Design the mesh of a round guard over the air inlet of a sprayer's fan. It is fixed to the outer side of twelve radial spokes, 30 degrees apart. From the fan's axis, a closed disc, also on the outer side of the spokes, covers the middle to a radius of 29 mm, and a ring behind the spokes has a centreline radius of 252 mm; the mesh fills the space between. Gaps between neighbouring wires must stay under 10 mm to keep out fingers and twigs, while at least three quarters of the area stays open for air. A finger may press a single wire with 15 N midway between spokes. The guard is outdoors in rain and spray, and one is fitted to each of 300 machines a year.

Separate rings would mean eighteen sizes, each with its own joint. One wire wound as a flat spiral covers the same area with two ends. It is bent from 2.5 mm S235 wire as 38 half circles. After the first two, the radius grows by 6 mm each time from 39 to 249 mm, and the centres alternate 3 mm to each side of the axis, so the halves meet smoothly. That takes 16.5 m of wire.

The turns are 12 mm apart, which leaves gaps of 9.5 mm and 79% open between them. Beside the disc, though, a wire that began with the radius of 39 mm would leave up to 48 - 1.25 - 29 = 18 mm, where a finger passes. In the wire's own plane, a larger disc would hit that wire's start before it closed the gap. The wire therefore begins with a closer turn round the disc: two half circles with radii of 33 and 35 mm, and centres 1 mm to each side of the axis. This turn runs 1.8 to 5.8 mm from the disc, and the gap to the next turn widens from 1.5 to 9.5 mm. The start, at 32 mm, and the end, at 252 mm, lie on one spoke's line, so both can be welded down.

The longest free span is 249 x π / 6 = 130 mm. With 15 N in the middle and fixed ends, the wire sees 15 x 130 / 8 = 244 N mm, or about 160 MPa.

CAD program (FreeCAD, mm):

```python
"""Guard wire. One wire, wound in half circles that each grow by half a step, after a closer turn round the disc."""

import FreeCAD as App
import Part
from FreeCAD import Vector

RINGS = 18
RING_FIRST = 39
RING_STEP = 12
RING_WIRE = 2.5
FIRST_TURN = [(33, 1), (35, -1)]  # radius and centre of the two halves that keep fingers out beside the disc
HALF_TURNS = FIRST_TURN + [(RING_FIRST + k * RING_STEP / 2, (-1) ** k * RING_STEP / 4) for k in range(2 * RINGS)]

line = []
for k, (radius, centre) in enumerate(HALF_TURNS):
    reach = (-1) ** k * radius
    arc = Part.Arc(Vector(centre - reach, 0, 0), Vector(centre, reach, 0), Vector(centre + reach, 0, 0))
    line.append(arc.toShape())

start = Vector(FIRST_TURN[0][1] - FIRST_TURN[0][0], 0, 0)
profile = Part.Wire([Part.makeCircle(RING_WIRE / 2, start, Vector(0, -1, 0))])
wire = Part.Wire(line).makePipeShell([profile], True, False)

result = wire
Part.show(result)
```
